- Closes one end of a two-roller scrub deck; the same plate, turned round, closes the other. 800 a year.
- Datum: midway between the roller axes; (back, up) in mm.
- Bearing housing of one roller: 46 across at (-85, 0), three M5 on radius 29.
- The other roller, 140 across, is drawn out endways at (85, 0). Its door takes M6 at (24, 70) and (152, 58).
- Motor: 6.5 kg, 225 long, hung inboard at (0, 168); 50 pilot, four M6 on a 64 square. It must drop 10 to fit its belt.
- Belt cover: M5 at (0, 220), (74, 118), (-101, 68).
- Skirt hinge: four M6 at 132 and 158 ahead, 86 and 108 up, at both ends of the deck.
- Skirt lock: an M6 pillar at 158 back, 108 up, at both ends of the deck.
- Welded deck sheet: 340 long, top at 85.
- Bin sill: welded on at 158 to 170 back, 20 to 42 below the axes, at both ends of the deck.
- Axes run 70 above the floor, 60 when worn. Wet.

Everything at this end of the deck hangs on one flat face, so one laser-cut plate in 6 mm S235 carries it, painted against the wet once the deck is welded. Holes are finished in a drill jig, so bearing, motor and cover sit true to each other. 6 mm also gives the M5 and M6 threads about a diameter of grip.

An arch 146 mm wide lets the 140 mm roller out with 3 mm all round. The motor's opening is 62 mm across and its screw holes are slots with 10 mm of travel, so it can drop for the belt. The hinge holes are repeated at front and rear, because the plate is turned round for the other end. One of the rear ones also takes the skirt lock's pillar, and the 12 mm leg behind the arch takes the bin sill.

The lower hinge holes reach 2 mm below the deck sheet's top, so a weld there would run into their threads, and the sheet's end would block a tap afterwards. They are therefore tapped before welding and plugged for painting. The sheet is welded only over its middle 240 mm, from 120 mm ahead to 120 mm back, which ends 9 mm short of the nearest hole.

The lower edge lies 52 mm below the axes and keeps 8 mm off the floor with worn rollers. The motor's overhang, tripled for bumps, gives 3 × 64 N × 0.112 m = 21.5 N m. Beside its opening 119 mm of plate is left, which takes that at 30 MPa.

The model, in FreeCAD:

```python
"""End plate."""

import math
import FreeCAD as App
import Part
from FreeCAD import Vector

DECK_HALF = 397
END_T = 6
ROLLER_Y = 85
MOTOR_Z = 168
BELT_TAKE_UP = 10  # the motor is let down so far to fit its elastic belt, and works against the upper ends of its slots
END_PLATE = [(12, 0), (12, -52, 6), (-170, -52, 6), (-170, 122, 6), (-108, 122, 8), (-64, 240, 16), (64, 240, 16), (110, 122, 8), (170, 122, 6),
             (170, -52), (158, -52), (158, 0)]
ARCH_R = 73
COVER_BOSSES = [(0, 220), (74, 118), (-101, 68)]
DOOR_HOLES = [(24, 70), (152, 58)]
ARM_Z = 97
ARM_HOLES = [(y, ARM_Z + z) for y in (132, 158) for z in (-11, 11)]  # at each end of the end plate
LEFT = Vector(1, 0, 0)
CLEAR = {3: 3.4, 4: 4.5, 5: 5.5, 6: 6.6, 8: 9}  # ISO 273 medium


def sin(degrees):
    return math.sin(math.radians(degrees))


def cos(degrees):
    return math.cos(math.radians(degrees))


def ring(radius, count, start=0):
    return [(radius * cos(start + 360 * k / count), radius * sin(start + 360 * k / count)) for k in range(count)]


def line(a, b):
    return Part.LineSegment(a, b).toShape()


def arc(a, b, c):
    return Part.Arc(a, b, c).toShape()


def blended(points):
    """Lines and arcs from the first point to the last, each corner between them rounded to its radius."""
    corners = [Vector(DECK_HALF, p[0], p[1]) for p in points]
    edges = []
    last = corners[0]
    for k in range(1, len(points)):
        corner = corners[k]
        r = points[k][2] if len(points[k]) > 2 else 0
        if not r:
            edges.append(line(last, corner))
            last = corner
            continue
        a = corners[k - 1] - corner
        b = corners[k + 1] - corner
        a.normalize()
        b.normalize()
        half = a.getAngle(b) / 2
        middle = a + b
        middle.normalize()
        start = corner + a * (r / math.tan(half))
        end = corner + b * (r / math.tan(half))
        edges.append(line(last, start))
        edges.append(arc(start, corner + middle * (r / math.sin(half) - r), end))
        last = end
    return edges


def drill(points, d):
    return [Part.makeCylinder(d / 2, END_T + 2, Vector(DECK_HALF - 1, y, z), LEFT) for y, z in points]


def slot(y, z0, z1, w):
    """An upright slot with round ends between two centres."""
    x, r = DECK_HALF - 1, w / 2
    a, b = Vector(x, y - r, z0), Vector(x, y + r, z0)
    c, d = Vector(x, y + r, z1), Vector(x, y - r, z1)
    wire = Part.Wire([arc(a, Vector(x, y, z0 - r), b), line(b, c), arc(c, Vector(x, y, z1 + r), d), line(d, a)])
    return Part.Face(wire).extrude(LEFT * (END_T + 2))


MOTOR_SCREWS = [(y, MOTOR_Z + z) for y in (-32, 32) for z in (-32, 32)]
FLANGE_HOLES = ring(29, 3, 90)
FLANGE_SCREWS = [(-ROLLER_Y + y, z) for y, z in FLANGE_HOLES]

arch = arc(Vector(DECK_HALF, ROLLER_Y + ARCH_R, 0), Vector(DECK_HALF, ROLLER_Y, ARCH_R), Vector(DECK_HALF, ROLLER_Y - ARCH_R, 0))
plate = Part.Face(Part.Wire(blended(END_PLATE) + [arch])).extrude(LEFT * END_T)

cuts = drill([(-ROLLER_Y, 0)], 46.2)
cuts += drill([(0, MOTOR_Z - BELT_TAKE_UP / 2)], 52 + BELT_TAKE_UP)
for y, z in MOTOR_SCREWS:  # slots, to tension the belt
    cuts.append(slot(y, z - BELT_TAKE_UP, z, CLEAR[6]))
cuts += drill(FLANGE_SCREWS + COVER_BOSSES, 5)
cuts += drill(DOOR_HOLES, 6)
# The lower of these holes overlap the deck sheet's end: tap them before welding, and weld the sheet only from y = -120 to 120
cuts += drill([(s * y, z) for s in (1, -1) for y, z in ARM_HOLES], 6)  # either end takes the skirt's hinge

result = plate.cut(cuts)
Part.show(result)
```
